This part holds the wiping cloth of a window cleaning robot and floats under its chassis. Datum: the glass, z = 0, at the robot's centre; mm.

- Cloth: 249 square, 8 thick, opening 172 square, corners cut away outside ±98. Four pairs of hook-and-loop strips, 140 x 16 and 1 thick together, lie 99 from the centre.
- Float: 1.5 up and down. The chassis' underside is at z = 18. Over the carrier two things hang lower: the wall that the seal's lip wipes, 97 to 98.6 from the centre on each side, down to z = 13, and the rope anchor, x = -12.2 to 12.2, y = -121.5 to -105.8, down to z = 14.5.
- Guides: chassis holes of 7 at (±60, ±111), z = 25 to 27. Round each, a spring 10 across presses down with 2.2 N at 14 long.
- Seal: a silicone strip with a foot 2.6 wide and 2 high follows a 204 square with R30 corners.
- Eight screws, heads 5.5, are driven from below at (±80, ±113.5) and (±114.5, ±42).
- Exhaust air comes down at x = -52 to -26.5, y = -120 to -105 and must escape outward.
- Wet; 3 kPa of vacuum inside the seal.

The carrier must stay flat over 249 mm yet fit in the 10 mm between cloth and chassis, and in 5 mm under the wall for the seal's lip, which the 3 mm plate clears by 0.5 mm at the upper stop. A 3 mm plate alone would bend, so it gets upright rims of about 1.8 mm along its outer and inner edges, and short ribs between seal and outer rim. It is moulded in ABS, which stands the damp.

The rims end at z = 16.5. They meet the chassis after 1.5 mm, which makes the upper stop. Four posts, about 6.4 mm thick where they pass the 7 mm holes, guide the carrier. They end at z = 28.5, so a washer screwed on top meets the chassis after 1.5 mm the other way.

The seal's foot is pressed into a groove 2.3 mm wide, 0.3 mm narrower than the foot, and needs no glue. Pockets 1 mm deep take the strips, so the cloth lies flat on the plate. Eight holes of 7 mm let the screws and driver through. A notch in the outer rim, from x = -70 to -26, lets the exhaust out.

The part in FreeCAD (millimetres):

```python
"""Pad carrier."""

import math
import FreeCAD as App
import Part
from FreeCAD import Vector

SIDE = 250
RIB = 1.6
DRAFT = 0.6
COVE_R, ROOT_R = 0.9, 0.5  # inside corners of mouldings: between walls, and at the roots of ribs and bosses
BIG = 2.9  # thread-forming screws
PILOT = {BIG: 2.3}
QUARTERS = ((1, 1), (-1, 1), (-1, -1), (1, -1))
SKIRT_Z = 18
TOWER_BORE = 6.6
TOWERS = [(a * x, b * y) for x, y in ((80, 113.5), (114.5, 42)) for a, b in QUARTERS]
PAD_SIDE, PAD_T, PAD_NOTCH, PAD_R = 249, 8, 98, 5
OPENING, OPENING_R = 172, 5  # square, so that the cloth fits every way round
CARRIER_T, CARRIER_FLOAT = 3, 1.5
CARRIER_Z, CARRIER_RIM_Z = PAD_T + CARRIER_T, SKIRT_Z - CARRIER_FLOAT
HOOK_L, HOOK_W, HOOK_T, HOOK_AT = 140, 16, 1, 99
POSTS = [(a * 60, b * 111) for a, b in QUARTERS]
POST_D = 6.4
CUP_Z = 27
SEAL_SIDE = 204
SEAL_R = 30
SEAL_FOOT_H = 2
SEAL_GROOVE = 2.3
EXHAUST_NOTCH = (-70, -26)  # in the carrier's rim


def tiles(length, width, r, y=0):
    """Corner points, anticlockwise, and corner radius of a rectangle centred at (0, y)."""
    return [(a * length / 2, y + b * width / 2) for a, b in QUARTERS], r


def outline(points, r, z, inset=0.0):
    """A wire with square corners rounded by r, then moved inwards by the inset."""
    corners = [Vector(x, y, z) for x, y in points]
    arcs = []
    for i, p in enumerate(corners):
        come = (p - corners[i - 1]).normalize()
        go = (corners[(i + 1) % len(corners)] - p).normalize()
        centre = p + (go - come) * r
        radius = r - inset * come.cross(go).z  # inner corners grow, outer ones shrink
        arcs.append((centre - go * radius, centre + (come - go) * (radius / math.sqrt(2)), centre + come * radius))
    edges = []
    for arc, following in zip(arcs, arcs[1:] + arcs[:1]):
        edges.append(Part.Arc(*arc).toShape())
        edges.append(Part.LineSegment(arc[2], following[0]).toShape())
    return Part.Wire(edges)


def narrowing(height, lean=DRAFT):
    return abs(height) * math.tan(math.radians(lean))


def prism(profile, z0, z1, lean=DRAFT):
    """The profile, drawn from z0 up or down to z1; it narrows on the way by the draft."""
    points, r = profile
    return Part.makeLoft([outline(points, r, z0), outline(points, r, z1, narrowing(z1 - z0, lean))], True, True)


def level(shape, z):
    return [e for e in shape.Edges if abs(e.CenterOfMass.z - z) < 0.01]


def blend(piece, feature, z, r=ROOT_R):
    """Rounds the roots of a feature, which stands on the face at that height."""
    feet = [e.CenterOfMass for e in level(feature, z)]
    roots = [e for e in level(piece, z) if any(e.CenterOfMass.distanceToPoint(p) < 0.01 for p in feet)]
    return piece.makeFillet(r, roots)


def turned(shape, turn):
    return shape.rotated(Vector(0, 0, 0), Vector(0, 0, 1), turn)


def pad_outline(grow=0.0):
    h, n = PAD_SIDE / 2 + grow, PAD_NOTCH + grow
    return [p for a, b in QUARTERS for p in [(a * h, b * n), (a * n, b * n), (a * n, b * h)][:: a * b]], PAD_R + grow


def opening(grow=0.0):
    return tiles(OPENING + 2 * grow, OPENING + 2 * grow, OPENING_R + grow)


def seal_line(grow=0.0):
    return tiles(SEAL_SIDE + 2 * grow, SEAL_SIDE + 2 * grow, SEAL_R + grow)


def seal_ring(grow):
    z0, z1 = CARRIER_Z, CARRIER_Z + SEAL_FOOT_H
    return prism(seal_line(grow), z0, z1, 0).cut(prism(seal_line(-grow), z0, z1, 0))


groove, groove_top, top = SEAL_GROOVE / 2, CARRIER_Z + SEAL_FOOT_H, CUP_Z + CARRIER_FLOAT

carrier = prism(pad_outline(-0.5), PAD_T, CARRIER_RIM_Z)
pocket = prism(pad_outline(-2.3), CARRIER_RIM_Z, CARRIER_Z)
pocket = pocket.makeFillet(COVE_R, level(pocket, CARRIER_Z))
carrier = carrier.cut(pocket)

# rim, ribs, posts and seats
rim = prism(opening(1.8), CARRIER_Z, CARRIER_RIM_Z)
carrier = carrier.fuse(rim).removeSplitter()
carrier = blend(carrier, rim, CARRIER_Z, COVE_R)
carrier = carrier.cut(prism(opening(), CARRIER_RIM_Z, PAD_T))

seat = seal_ring(groove + RIB)
carrier = carrier.fuse(seat).removeSplitter()
carrier = blend(carrier, seat, CARRIER_Z)
carrier = carrier.cut(seal_ring(groove)).removeSplitter()

x0, x1 = SEAL_SIDE / 2 + groove + 0.5, PAD_SIDE / 2 - 1.5
ribs = [
    turned(Part.makeBox(x1 - x0, RIB, SEAL_FOOT_H, Vector(x0, y - RIB / 2, CARRIER_Z)), turn)
    for turn in (0, 90, 180, 270)
    for y in (-72, -24, 24, 72)
]
carrier = carrier.fuse(ribs).removeSplitter()

left, right = EXHAUST_NOTCH
inner = 4 - PAD_SIDE / 2
sections = []
for z, d in ((CARRIER_RIM_Z, 0), (CARRIER_Z, narrowing(CARRIER_RIM_Z - CARRIER_Z))):
    a, b = Vector(left + d, -SIDE + d, z), Vector(right - d, -SIDE + d, z)
    c, e = Vector(right - d, inner - d, z), Vector(left + d, inner - d, z)
    sections.append(Part.makePolygon([a, b, c, e, a]))
carrier = carrier.cut(Part.makeLoft(sections, True, True)).removeSplitter()

post_r, post_h = (POST_D + 0.3) / 2, top - CARRIER_Z
posts = [Part.makeCone(post_r, post_r - narrowing(post_h), post_h, Vector(x, y, CARRIER_Z)) for x, y in POSTS]
carrier = carrier.fuse(posts).removeSplitter()
carrier = blend(carrier, Part.makeCompound(posts), CARRIER_Z)

# Cored holes for thread-forming screws, with a lead-in.
r = PILOT[BIG] / 2
holes = []
for x, y in POSTS:
    bore = Part.makeCone(r - post_h / 100, r, post_h - 0.3, Vector(x, y, CARRIER_Z))
    lead_in = Part.makeCone(r, r + 0.3, 0.3, Vector(x, y, top - 0.3))
    holes.append(bore.fuse(lead_in))
carrier = carrier.cut(holes)

carrier = carrier.cut([Part.makeCylinder((TOWER_BORE + 0.4) / 2, CARRIER_T, Vector(x, y, PAD_T)) for x, y in TOWERS])

hook = prism(tiles(HOOK_L + 1, HOOK_W + 1, 2, HOOK_AT), PAD_T, PAD_T + HOOK_T)
carrier = carrier.cut([turned(hook, turn) for turn in (0, 90, 180, 270)])

result = carrier.removeSplitter()
Part.show(result)
```
